A truck axle rests by its painted beam, 84 mm wide and 92 mm high, in the cradles of two 12 mm thick steel arms, and this part lines one cradle so that the beam slides into place from up to 25 mm off centre, can't land behind the cradle and isn't marked. From the middle of the cradle's floor, in mm across and up, the steel edge runs through (−92, 128), (−84, 65), (−54, 0), (54, 0) and (84, 65), with 8 mm radii in the floor's two corners, the arm's upper leg slopes over it from (36, 324) to (−200, 162), and the arm has M5 threads at (−95, 81), (0, −9) and (80, 33). Each cradle carries 2.45 kN, the beam's bare stretch leaves 75 mm along the axle, and 120 linings a year are needed.

Acetal is slippery and far softer than steel, and the pressure is small: 2,450 / (84 × 24) = 1.2 MPa under the beam, and twice that on the arm's 12 mm edge. So the steel carries the load and the lining only guides.

The seat is 92 mm wide, 4 mm more than the beam on each side. Above it the sides open to 144 mm, which catches a beam 30 mm off centre. The back continues as a horn, whose top is 130 mm above the cradle's floor. Behind it the arm's slope leaves the beam's underside no higher than 86 mm, so the beam can't pass over the horn.

The lining is 12 mm thick at the seat and 24 mm wide. On one side a 6 mm skirt laps over the arm and takes the three screws, away from the sliding faces. Outline and rebate are milled from plate, with no mould to pay for.

The model, in CadQuery:

```python
"""Saddle. x runs across and z up; the middle of the cradle's floor is at (0, 0, -366)."""

import math
import cadquery as cq

CLEAR = {3: 3.4, 4: 4.5, 5: 5.5, 6: 6.6, 8: 9, 10: 11, 12: 13, 16: 16.5, 20: 21}
C_ARM_T = 12
C_LEG = -366
SEAT_HALF, MOUTH_HALF, MOUTH_Z, HORN_X, HORN_Z, SADDLE_T = 46, 72, -298, -80, -236, 12
CRADLE = [(HORN_X - SADDLE_T, HORN_Z - 2), (-MOUTH_HALF - SADDLE_T, MOUTH_Z - 3), (-SEAT_HALF - 8, C_LEG, 8), (SEAT_HALF + 8, C_LEG, 8), (MOUTH_HALF + SADDLE_T, MOUTH_Z - 3)]
SADDLE_Z = C_LEG + SADDLE_T
SADDLE_W = 24
SADDLE_SKIRT = 18
SADDLE_SCREWS = [(-95, -285), (0, C_LEG - SADDLE_SKIRT / 2), (80, -333)]


def outline(corners):
    """A closed sketch through corners, each rounded by its radius."""
    points = [c[:2] for c in corners]
    sketch = cq.Sketch().polygon(points + points[:1])
    for u, v, radius in (c for c in corners if len(c) > 2):
        sketch = sketch.vertices(cq.selectors.NearestToPointSelector((u, v, 0))).fillet(radius).reset()
    return sketch


SADDLE_FACE = [(HORN_X - SADDLE_T, HORN_Z), (HORN_X, HORN_Z, 5), (-MOUTH_HALF, MOUTH_Z, 20), (-SEAT_HALF, SADDLE_Z, 6), (SEAT_HALF, SADDLE_Z, 6), (MOUTH_HALF, MOUTH_Z),
               (MOUTH_HALF + SADDLE_T - 2, MOUTH_Z + 10), (MOUTH_HALF + SADDLE_T, MOUTH_Z + 10)]
SADDLE_LINING = SADDLE_FACE + CRADLE[::-1]
SADDLE_OUTLINE = SADDLE_FACE + [(x + math.copysign(SADDLE_SKIRT, x), z - SADDLE_SKIRT * (z == C_LEG), 4) for x, z, *_ in CRADLE[::-1]]
SKIRT_T = (SADDLE_W - C_ARM_T) / 2

# a slippery lining that lies on the steel of the arm's cradle and is screwed on by its skirt
skirt = (
    cq.Workplane("XZ", origin=(0, -C_ARM_T / 2, 0))
    .placeSketch(outline(SADDLE_OUTLINE))
    .extrude(SKIRT_T)
    .pushPoints(SADDLE_SCREWS)
    .circle(CLEAR[5] / 2)
    .cutThruAll()
)
lining = (
    cq.Workplane("XZ", origin=(0, SADDLE_W / 2, 0))
    .placeSketch(outline(SADDLE_LINING))
    .extrude((SADDLE_W + C_ARM_T) / 2)
)

result = skirt.union(lining)
```
